This block carries 150 kN in a press-brake punch holder, from a wedge above to a punch shoulder below, over 150 mm. Heights are from the shoulder, depths rearward from the flat front face, which also seats the 30 mm high punch tang. The force acts 7 mm deep; bent flanges rise behind the punch, and nothing may pass 30 mm deep. The wedge, 27 mm deep, bears at 84 mm on a slope of 3 in 100. A front plate starts at 33 mm and is held by two M10 cap screws from behind, 62 mm high and 43.5 mm either side of centre. Three M10 pivot bolts enter 16.5 mm from the front, 47 mm high and 48 mm apart, the outer two locked by 10 mm set screws behind. Centrally at 68.5 mm sits a stack of 25 mm disc springs, 11 mm deep, backed by an M20 x 16 screw. Yearly need: 2,000.

The force acts 7 mm deep, so a 14 mm leg puts it in the middle: 150 kN / (14 x 150 mm) = 71 N/mm². Above 33 mm the block steps out to 27 mm, matching the wedge and giving the screws their length. A 1 mm radius eases the step.

I mill it from 42CrMo4 bar. The leg is induction-hardened to 48 HRC against denting, and the lowest thread, 42 mm up, stays out of the hard zone. The sloping top is open on all sides, so it can be ground.

The M10 pivot holes run right through, which lets the set screws in from behind. The disc springs are guided in a 25.4 mm bore, 13 mm deep, with the M20 thread continuing to the rear. Counterbores 12 mm deep sink the 10 mm heads of the mounting screws.

The model, in FreeCAD:

```python
"""Body."""

import FreeCAD as App
import Part
from FreeCAD import Vector

LENGTH = 150
EDGE = 1  # chamfers
ROOT_R = 1
BODY_T, BODY_H = 27, 84
LEG_T, LEG_H = 14, 33
SLOPE = 3 / 100
MOUNT_X, MOUNT_Z = 43.5, 62
MOUNT_HOLE = 11
MOUNT_BORE = 18
MOUNT_DEPTH = 12
MOUNT_EDGE = 0.5
PIVOT_PITCH, PIVOT_Z, PIVOT_THREAD = 48, 47, 10
CAM_Z, PRELOAD_THREAD = 68.5, 20
SPRING_BORE, SPRING_DEPTH = 25.4, 13  # guides the disc springs
PIVOTS = [(k * PIVOT_PITCH, PIVOT_Z) for k in (-1, 0, 1)]
MOUNTS = [(k * MOUNT_X, MOUNT_Z) for k in (-1, 1)]

Y = Vector(0, 1, 0)

# sloping block, stepped back to the leg
end = LENGTH / 2
rise = SLOPE * end
outline = Part.makePolygon([
    Vector(-end, 0, 0),
    Vector(end, 0, 0),
    Vector(end, 0, BODY_H + rise),
    Vector(-end, 0, BODY_H - rise),
    Vector(-end, 0, 0),
])
body = Part.Face(outline).extrude(Vector(0, -BODY_T, 0))
body = body.cut(Part.makeBox(LENGTH, BODY_T - LEG_T, LEG_H, Vector(-end, -BODY_T, 0)))

root = [e for e in body.Edges if e.CenterOfMass.distanceToPoint(Vector(0, -LEG_T, LEG_H)) < 0.01]
body = body.makeFillet(ROOT_R, root)

# long edges of the top
top = [e for e in body.Edges if abs(e.CenterOfMass.x) < 0.01 and e.CenterOfMass.z > BODY_H - 0.01]
body = body.makeChamfer(EDGE, top)

# both ends, except along the front and the bottom
rims = [e for e in body.Edges
        if e.BoundBox.XLength < 0.01 and e.CenterOfMass.y < -0.1 and e.CenterOfMass.z > 0.1]
body = body.makeChamfer(EDGE, rims)

for x, z in MOUNTS:
    pos = Vector(x, -BODY_T, z)
    body = body.cut(Part.makeCylinder(MOUNT_HOLE / 2, BODY_T, pos, Y))
    body = body.cut(Part.makeCylinder(MOUNT_BORE / 2, MOUNT_DEPTH, pos, Y))
    body = body.cut(Part.makeCone(MOUNT_BORE / 2 + MOUNT_EDGE, MOUNT_BORE / 2, MOUNT_EDGE, pos, Y))
for x, z in PIVOTS:
    body = body.cut(Part.makeCylinder(PIVOT_THREAD / 2, BODY_T, Vector(x, -BODY_T, z), Y))
body = body.cut(Part.makeCylinder(PRELOAD_THREAD / 2, BODY_T, Vector(0, -BODY_T, CAM_Z), Y))
body = body.cut(Part.makeCylinder(SPRING_BORE / 2, SPRING_DEPTH, Vector(0, -SPRING_DEPTH, CAM_Z), Y))

result = body
Part.show(result)
```
